- One sheet of a stator tooth. Twelve teeth close into a ring round the rotor of a 150 W servo motor; each tooth is a stack 45 mm long, wound before the ring is closed.
- Datum: the motor's axis.
- Inside: a rotor of 19.3 mm diameter with ten magnet poles; the air gap is 0.35.
- Outside: an aluminium frame with a 38 mm bore, shrunk on with 0.07 interference.
- Each side of the tooth must hold 58 turns of 0.41 mm wire, about 10 mm² in square packing, and a 0.125 film liner.
- An end insulator locates with a 1.05 mm peg at radius 17.7, on the tooth's middle line.
- Neighbouring teeth must line up at their seams when the ring is closed round a mandrel, and the sheets of a stack must hold together for winding.
- A stack has 89 of these sheets and, at the end to which their pegs point, one of another kind, pierced with two 1 mm holes instead: it takes the last pegs, leaves a flat seat for the insulator and parts the stack from the next in the die.
- Field frequency is 250 Hz at rated speed and 417 Hz at most. Peak torque is 0.12 N m a tooth.
- About 21 million sheets a year.

Twenty-one million sheets call for a progressive die, and the alternating field for thin electrical steel, here 0.5 mm.

The shape is a T with its bar outside. The tooth is 2.6 mm wide. It gathers a 5.2 mm pitch at the bore, so it carries about twice the gap's mean field; a slimmer one would saturate sooner. That leaves 13.6 mm² beside it for wire and film. The yoke is 2.4 mm thick behind the tooth and 1.85 mm at the seams, more than half the tooth's width, as each side carries about half its flux. Shoes of ±12° spread the tip and leave 1 mm between neighbours.

A rib of 0.4 mm radius on one seam enters a groove 0.02 mm larger on the next tooth. Two half-sheared pegs, 1 mm across and 0.25 mm high, grip the next sheet. They lie on the tooth's middle line, so no flux passes between them. A 1.2 mm hole takes the insulator's peg.

The part in CadQuery (millimetres):

```python
"""Tooth lamination. Two half-sheared pegs grip in the pits of the next sheet."""

import math
import cadquery as cq

TIGHT = 0.02  # interference of press fits, on the shaft
SHRINK = 0.07  # of the stator in the frame; 0.03 of it is left when the motor is hot
TEETH = 12
STATOR_D = 38
STATOR_BORE = 20
LAMINATION_T = 0.5
HALF_PITCH = 180 / TEETH
TOOTH_W, YOKE_X, SHOE_X, SHOE_ANGLE, SHOE_T, SLOT_R = 2.6, 16.6, 10.9, 12, 0.5, 0.3
KEY_AT, KEY_R, KEY_PLAY = 18.1, 0.4, 0.02  # rib and groove between neighbouring segments
INTERLOCKS, INTERLOCK_D, INTERLOCK_H = [(12.2, 0), (15.4, 0)], 1, 0.25  # on the tooth's middle line, so that no flux passes between them
PEG_X = 17.7
PEG_HOLE = 1.2


def polar(r, angle):
    return r * math.cos(math.radians(angle)), r * math.sin(math.radians(angle))


def tan(angle):
    return math.tan(math.radians(angle))


def circles(places, diameter, height, z=0):
    return cq.Workplane("XY", origin=(0, 0, z)).pushPoints(places).circle(diameter / 2).extrude(height)


def lamination_outline():
    """One T-shaped tooth along X, seen from the motor's axis."""
    tip, shoe = polar(STATOR_BORE / 2, SHOE_ANGLE), polar(STATOR_BORE / 2 + SHOE_T, SHOE_ANGLE)
    back = (STATOR_D + SHRINK) / 2
    flank = [tip, shoe, (SHOE_X, TOOTH_W / 2), (YOKE_X, TOOTH_W / 2), (YOKE_X, YOKE_X * tan(HALF_PITCH)), polar(back, HALF_PITCH)]
    other = [(x, -y) for x, y in flank]
    return (
        cq.Workplane("XY")
        .polyline(other)
        .threePointArc((back, 0), flank[-1])
        .polyline(flank[-2::-1], includeCurrent=True)
        .threePointArc((STATOR_BORE / 2, 0), other[0])
        .close()
        .extrude(LAMINATION_T)
        .edges("|Z")
        .filter(lambda e: abs(abs(e.Center().y) - TOOTH_W / 2) < 0.01)
        .fillet(SLOT_R)
        .union(circles([polar(KEY_AT, -HALF_PITCH)], 2 * KEY_R, LAMINATION_T))
        .cut(circles([polar(KEY_AT, HALF_PITCH)], 2 * (KEY_R + KEY_PLAY), LAMINATION_T))
        .cut(circles([(PEG_X, 0)], PEG_HOLE, LAMINATION_T))
    )


lamination = (
    lamination_outline()
    .union(circles(INTERLOCKS, INTERLOCK_D + TIGHT, INTERLOCK_H, z=LAMINATION_T))
    .cut(circles(INTERLOCKS, INTERLOCK_D, INTERLOCK_H))
)

result = lamination
```
